- A hollow-shaft encoder is locked to a motor's shaft and has its own small bearings. This piece stops its body from turning, yet must not force those bearings.
- Datum: the motor's rear face, Z toward the encoder, origin on the shaft.
- Motor face: two M2 threads at (0, 14.3) and (0, -14.3).
- Encoder: two posts, 4.4 across, at (10.5, 6) and (-10.5, -6), ending at Z 6.2, with M2 threads. Its hub, 11 across, reaches down to Z 0.6 and turns.
- The shaft shifts up to 0.2 mm along its axis and runs out slightly.
- The encoder's angle must be trimmed by about 3° each way after mounting.
- A cover leaves a radius of 17.5 mm.
- Up to 105 °C.
- 20,000 a year.

Soft along the axis and sideways, stiff in twist: flat blades do that, because turning loads them edgewise. The piece is stamped and bent from 0.2 mm stainless 301 strip, which is springy as rolled and needs no hardening.

A frame with a 12 mm hole clears the hub. From it, two blades 1.2 mm wide and about 9 mm long run to the pads under the encoder's posts. They give along the axis, at an estimated 2 N/mm, so a shift of 0.2 mm costs the bearings 0.4 N.

Two legs, 9 mm wide, drop 6 mm from the frame to feet on the motor. They bend in the one direction, along Y, in which the blades are stiff. The four bends have an inside radius of 1.2 mm, six times the thickness.

The feet have slots of 3.6 x 2.2 mm. An M2 screw can move 0.8 mm each way in them, which is 3.2° at a radius of 14.3 mm.

CAD program (build123d, mm):

```python
"""Leaf spring. Its legs give along Y, its blades along X and along the axis; turning loads both edgewise. Its feet stand on z = 0."""

import math
from build123d import *

LEAF_T, LEAF_BEND_R, LEAF_RISE, LEAF_LEG, LEAF_W, LEAF_TIP, LEAF_TIP_R = 0.2, 1.2, 6, 10.9, 9, 16.7, 2
LEAF_HOLE, LEAF_FRAME = 12, (8.6, 8.8)                  # the frame between the legs: its hole, and its half sizes
BLADE_X, BLADE_W, BLADE_ROOT = 10.5, 1.2, -5.5          # each blade runs along Y, from the frame to a pad on the encoder
PAD_Y = 6
PAD_W = 4.4
FOOT_R, FOOT_SLOT = 14.3, (3.6, 2.2)
SMALL_HOLE = 2.2


def polar(r, angle):
    return r * math.cos(math.radians(angle)), r * math.sin(math.radians(angle))


def turned(point, angle):
    """A corner (x, y) or (x, y, radius), turned about the origin."""
    c, s = polar(1, angle)
    return (c * point[0] - s * point[1], s * point[0] + c * point[1], *point[2:])


def outline(corners, plane=Plane.XY):
    """A sketch through corners (x, y), or (x, y, radius) where they are rounded."""
    area = sum(a[0] * b[1] - b[0] * a[1] for a, b in zip(corners, [*corners[1:], corners[0]]))
    with BuildSketch(plane) as sketch:
        Polygon(*[c[:2] for c in corners[::1 if area > 0 else -1]], align=None)
        for x, y, *radius in corners:
            if radius:
                fillet(sketch.vertices().sort_by_distance((x, y, 0))[0], radius[0])
    return sketch.sketch


FOOT_HOLES = [(0, FOOT_R), (0, -FOOT_R)]
LEAF_SCREWS = [(BLADE_X, PAD_Y), (-BLADE_X, -PAD_Y)]


def leaf_corners(tip):
    """The leaf spring seen along the axis, with its feet ending at tip: the +X side, then the other."""
    (side, end), leg, near, far = LEAF_FRAME, LEAF_W / 2, BLADE_X - BLADE_W / 2, BLADE_X + BLADE_W / 2
    (left, right), (low, high) = [(c - PAD_W / 2, c + PAD_W / 2) for c in (BLADE_X, PAD_Y)]
    half = [(leg, tip, LEAF_TIP_R), (leg, 7.5, 1), (side, 1.5, 1), (side, BLADE_ROOT, 0.5), (near, BLADE_ROOT, 0.5), (near, low, 0.4), (left, low, 0.8),
            (left, high, 1.5), (right, high, 0.5), (right, low, 0.5), (far, low, 0.5), (far, BLADE_ROOT, 0.5), (right, BLADE_ROOT, 0.3), (right, -end, 0.5),
            (leg, -end, 0.5), (leg, -tip, LEAF_TIP_R)]
    return half + [turned(c, 180) for c in half]


with BuildPart() as part:
    with BuildSketch(Plane.YZ):
        with BuildLine():
            half = [(LEAF_LEG, LEAF_RISE + LEAF_T / 2), (LEAF_LEG, LEAF_T / 2), (LEAF_TIP, LEAF_T / 2)]
            FilletPolyline(*[(-y, z) for y, z in reversed(half)], *half, radius=LEAF_BEND_R + LEAF_T / 2)
        trace(line_width=LEAF_T)
    extrude(amount=BLADE_X + PAD_W, both=True)
    extrude(outline(leaf_corners(LEAF_TIP)), LEAF_RISE + 1, mode=Mode.INTERSECT)
    with BuildSketch():
        Circle(LEAF_HOLE / 2)
        with Locations(*LEAF_SCREWS):
            Circle(SMALL_HOLE / 2)
        with Locations(*FOOT_HOLES):
            SlotOverall(*FOOT_SLOT)
    extrude(amount=LEAF_RISE + 1, mode=Mode.SUBTRACT)

result = part.part
```
